Where a motor's coils cross over in front of the armature, they lie close round the steel shaft. This part keeps the wires off it.

- Shaft: 24.4 mm in diameter here, plain, with the part pushed on from the front.
- Datum: the front face of the board that insulates the core. The coils reach 24 mm ahead of it.
- A steel bearing retainer stands 36.7 mm ahead of the datum, and the part must not touch it.
- The coils need all the room outside a diameter of 28 mm.
- Machine-wound 1.8 mm wire is pulled against it. Afterwards the whole armature is varnished.
- It turns with the shaft at 1800 rpm. The winding is insulated to class F, 155 °C.
- Supply: 24 V.
- Quantity: 12,000 a year.

Aramid paper stands 155 °C and soaks up varnish, so the sleeve is a tube of it, wound on a mandrel and cut to length. Winding needs no mould. It also builds the wall from overlapping turns, so a flaw in one layer is covered by the next.

The bore is 24.6 mm, 0.2 mm over the shaft. The tube slides on by hand, and the varnish later fills the play and fixes it.

The outside is 27 mm, which makes the wall 1.2 mm and stays within the room that the coils leave.

It is 27 mm long and butts against the insulating board. The coils end at 24 mm, so 3 mm of tube stands out beyond them and no wire can slip over the edge on to steel. Nearly 10 mm remains to the bearing retainer.

The part in CadQuery (millimetres):

```python
"""Front sleeve."""

import cadquery as cq

COLLAR_D = 24.4
SLEEVE_D = 27
SLEEVE_PLAY = 0.2
FRONT_SLEEVE_L = 27

bore = COLLAR_D + SLEEVE_PLAY
diameter = SLEEVE_D
thickness = FRONT_SLEEVE_L

result = cq.Workplane("XY").circle(diameter / 2).circle(bore / 2).extrude(thickness)
```
